Pushed 8 mm down with up to 30 N, this part drives a pipette's ejector sleeve; heights are from the handle's foot, depths from the plunger's axis. The handle's pocket is 10.9 mm wide, spans depths of 11.5 to 18.9 mm and narrows 0.5° a side from 104 mm down to a 2 mm floor, topped at 72 mm, with a 3.3×9.8 mm slot at 15.1 mm and a 6 mm return spring up to 97 mm; below 59 mm a counter reaches out to 13.3 mm. The sleeve has a socket topped at 8 mm, with ledges at 2.6 mm in a 2.2×5.3 mm hole at 14.6 mm, and must pull off while this part stays in; a thumb pad, sloping 8° from 121.2 mm, has 2.4×3.7 mm claws at 14.8 mm, with hooks topped at 116.4 mm, and a 2.5 mm peg, 2 mm long, at 22.5 mm, and 30,000 a year are wiped with 70% ethanol.

One polypropylene moulding can be button, slide and both snaps, as it stands ethanol and bends without cracking. It lies flat in the injection mould, so the spring's window and the catch form along the pull.

The 10 × 6.5 mm upper bar ends at 80 mm and lands on the pocket's floor after 8 mm. Below it a 3 × 9.4 mm blade passes through the slot. The spring works in a 6.3 mm window, which leaves two strips 1.5 mm wide to carry the push: 30 / (2 × 1.5 × 3) = 3.3 MPa.

In that window stands a tongue 15.5 mm long and 2 mm thick. Its hook snaps 0.8 mm under the pocket's floor, at a strain of 1.5 × 2 × 0.8 / 15.5² = 1%. It stops the return stroke, so the spring never pulls on the sleeve's joint, and it keeps the pusher in when the sleeve comes off.

The blade's shoulder pushes the socket. The forked foot only holds the sleeve, by 0.45 mm barbs with sloping tops that let go under a pull.

CAD program (FreeCAD, mm):

```python
"""Ejector pusher."""

from math import radians, tan

import FreeCAD as App
import Part
from FreeCAD import Vector

DRAFT, PLAY, TIGHT = 0.5, 0.2, 0.08  # degrees; room beside what moves; interference of press fits
POCKET_Z = 72
SHELF_T = 2
BAR_X = (12, 18.5)
BUTTON_Z = 116.6
BUTTON_T = 4.6
BUTTON_X = 27.2
BUTTON_SLOPE = 8
EJECT = 8
BAR_W = 10
BUTTON_W = 14
PEG_X, PEG_D, PEG_L, CLAW_X, CLAW = 22.5, 2.5, 2, 14.8, (2.4, 3.7)  # the pad's peg and pair of claws
BLADE_X, BLADE_W, SOCKET_H, LEDGE_Z, TONGUE, BARB = (13.6, 16.6), 9.4, 8, 2.6, (2, 5.2), 0.45
CATCH_L, CATCH_W, CATCH_BARB = 16, 4.2, 0.95  # the pusher's upper stop, under the spring's shelf
SPRINGS = {
    "Ejector spring": (0.55, 6, 18, 33, POCKET_Z, POCKET_Z + 25),  # 2.2 to 4.4 N
}


def outline(points):
    """A face through the points."""
    return Part.Face(Part.makePolygon([*points, points[0]]))


def both_sides(points):
    """The points and their mirror images across the first axis."""
    return [*((u, -v) for u, v in points), *points[::-1]]


def deck_z(x):
    """The height of the button's sloping top."""
    return BUTTON_Z + BUTTON_T - (x - BAR_X[0]) * tan(radians(BUTTON_SLOPE))


def tapered(width, height, length, taper, placement, radius=0):
    """A block centred on its base, whose sides lean in by the taper; a radius rounds its corners."""
    sections = []
    for z in (0, length):
        inset = z * tan(radians(taper))
        x, y = width / 2 - inset, height / 2 - inset
        if radius:
            r = radius - inset
            centres = [(x - r, y - r), (r - x, y - r), (r - x, r - y), (x - r, r - y)]
            arcs = [Part.makeCircle(r, Vector(u, v, z), Vector(0, 0, 1), 90 * i, 90 * i + 90)
                    for i, (u, v) in enumerate(centres)]
            lines = [Part.makeLine(a.Vertexes[-1].Point, b.Vertexes[0].Point)
                     for a, b in zip(arcs, arcs[1:] + arcs[:1])]
            sections.append(Part.Wire([e for pair in zip(arcs, lines) for e in pair]))
        else:
            corners = [(x, y), (-x, y), (-x, -y), (x, -y), (x, y)]
            sections.append(Part.makePolygon([Vector(u, v, z) for u, v in corners]))
    block = Part.makeLoft(sections, True, True)
    block.Placement = placement
    return block


def on_back(z):
    """The placement on the bar's back, facing +x, at a height."""
    return App.Placement(Vector(BAR_X[0], 0, z), App.Rotation(Vector(1, 1, 1), 120))


def claw_slot():
    """The slot for the pad's claws, through the button into the core-out below it."""
    base = App.Placement(Vector(CLAW_X, 0, BUTTON_Z - 0.1), App.Rotation())
    return tapered(CLAW[0] + PLAY, CLAW[1] + 0.1, 30, -DRAFT, base)


_, coil, *_, seat = SPRINGS["Ejector spring"]
half, stop = TONGUE[1] / 2, POCKET_Z + EJECT
face, shelf = BLADE_X[0], POCKET_Z - SHELF_T
catch = [(face, shelf - CATCH_L), (face + TONGUE[0], shelf - CATCH_L), (face + TONGUE[0], shelf), (face - CATCH_BARB, shelf),
         (face - CATCH_BARB, shelf - 1), (face, shelf - 3.4)]

# the button: its plan, rounded in front, between the sloping top and underside
plan = both_sides([(BAR_X[0], BUTTON_W / 2), (BUTTON_X, BUTTON_W / 2 - 0.6)])
button = outline([Vector(x, y, BUTTON_Z - 1) for x, y in plan]).extrude(Vector(0, 0, BUTTON_T + 2))
button = button.makeFillet(5.5, [e for e in button.Edges
                                 if e.CenterOfMass.x > BUTTON_X - 0.01 and e.BoundBox.ZLength > 1])
end = BUTTON_X + 1
side = [(BAR_X[0], BUTTON_Z), (end, BUTTON_Z + (end - BAR_X[0]) * tan(radians(1))),
        (end, deck_z(end)), (BAR_X[0], deck_z(BAR_X[0]))]
button = button.common(outline([Vector(x, -BUTTON_W, z) for x, z in side]).extrude(Vector(0, 2 * BUTTON_W, 0)))
button = button.Solids[0]
top_and_bottom = sorted(button.Faces, key=lambda f: f.Area)[-2:]
button = button.makeFillet(0.9, [e for f in top_and_bottom for e in f.Edges if e.CenterOfMass.x > BAR_X[0] + 1])

bar = tapered(BAR_W, BUTTON_Z + 1 - stop, BAR_X[1] - BAR_X[0], DRAFT, on_back((stop + BUTTON_Z + 1) / 2))

# blade and forked foot, whose barbs let the sleeve be pulled off
blade = Part.makeBox(BLADE_X[1] - BLADE_X[0], BLADE_W, stop + 1 - SOCKET_H, Vector(BLADE_X[0], -BLADE_W / 2, SOCKET_H))
prong = [(SOCKET_H, half), (LEDGE_Z, half), (LEDGE_Z - 0.3, half + BARB), (LEDGE_Z - 0.6, half + BARB), (LEDGE_Z - 2.5, half - 0.4),
         (LEDGE_Z - 2.5, 1), (SOCKET_H - 1.1, 1)]
fork = Part.makePolygon([Vector(face, y, z) for z, y in both_sides(prong[::-1])])
slot_end = Part.Arc(Vector(face, 1, SOCKET_H - 1.1), Vector(face, 0, SOCKET_H - 0.1), Vector(face, -1, SOCKET_H - 1.1))
foot = Part.Face(Part.Wire(fork.Edges + [slot_end.toShape()])).extrude(Vector(TONGUE[0], 0, 0))
pusher = button.multiFuse([bar, blade, foot]).removeSplitter()

# the spring's window, and in it the catch, which snaps under the handle's shelf for good
window_h = seat - shelf + CATCH_L - 0.5
pusher = pusher.cut(tapered(coil + 0.3, window_h, BAR_W, -DRAFT, on_back(seat - window_h / 2)))
pusher = pusher.fuse(outline([Vector(x, -CATCH_W / 2, z) for x, z in catch]).extrude(Vector(0, CATCH_W, 0)))
pusher = pusher.removeSplitter()

# a core-out above the window, and the pad's holes
pusher = pusher.cut(tapered(BAR_W - 4, BUTTON_Z - seat - 2, BAR_X[1] - BAR_X[0] - 2, 1,
                            on_back((seat + 2 + BUTTON_Z) / 2), 0.6))
pusher = pusher.cut(claw_slot())
pusher = pusher.cut(Part.makeCylinder((PEG_D - TIGHT) / 2, 2 * PEG_L, Vector(PEG_X, 0, deck_z(PEG_X) - PEG_L - PLAY)))

result = pusher.removeSplitter()
Part.show(result)
```
